- Raises a level thruster above the floor of a small underwater vehicle.
- The line of thrust should pass between the vehicle's centre of mass, 86 mm above the floor, and its centre of drag, 95 mm above it.
- The thruster's flat pad lies 53 mm below that line. It is 28 mm square, with M3 threads on a 19 mm square.
- The floor is a 12 mm plastic plate with holes on the same square, reached from below.
- Thrust: 52 N either way, parallel to the floor and to one side of the square.
- Along that line there is free floor on one side of the pad only.
- Fresh and sea water; weight in water is unwelcome.
- Four per vehicle, 120 a year.

Subtracting the pad's 53 mm leaves a height between 33 and 42 mm. I take 38, near the middle.

A solid block of polypropylene does it: it floats, doesn't rust and needs only facing, cutting round and drilling. A bent metal bracket would be thinner but would sink, and would flex under a load that reverses.

Four 3.4 mm holes run straight through, so one set of long M3 screws clamps floor, foot and thruster together and the foot needs no threads of its own.

Thrust tips the foot with 52 N x 91 mm = 4.7 N m. The block is 30 mm wide and 56 long, and stands off centre: 15 mm to one end and 41 to the other, where the floor is free. Tipping over the long end loads the worst screws with about 34 N each, over the short end with about 92 N. An M3 screw carries either. The corners are rounded to 5 mm.

CAD program (FreeCAD, mm):

```python
"""Thruster foot."""

import FreeCAD as App
import Part
from FreeCAD import Vector

CLEAR = {2: 2.4, 3: 3.4, 4: 4.5, 5: 5.5, 6: 6.6}
SIDES = (-1, 1)
CORNERS = [(a, b) for a in SIDES for b in SIDES]
FOOT_SIZE = (56, 30)
FOOT_R = 5
FOOT_H = 38
PAD_HOLES = 19


def square(a, b=None):
    """Four places, a apart one way and b the other."""
    return [(i * a / 2, j * (b or a) / 2) for i, j in CORNERS]


foot = Part.makeBox(*FOOT_SIZE, FOOT_H, Vector(-FOOT_SIZE[1] / 2, -FOOT_SIZE[1] / 2, 0))
uprights = [e for e in foot.Edges if e.BoundBox.ZLength > FOOT_H / 2]
foot = foot.makeFillet(FOOT_R, uprights)

holes = [
    Part.makeCylinder(CLEAR[3] / 2, FOOT_H + 2, Vector(x, y, -1))
    for x, y in square(PAD_HOLES)
]
foot = foot.cut(holes)

result = foot
Part.show(result)
```
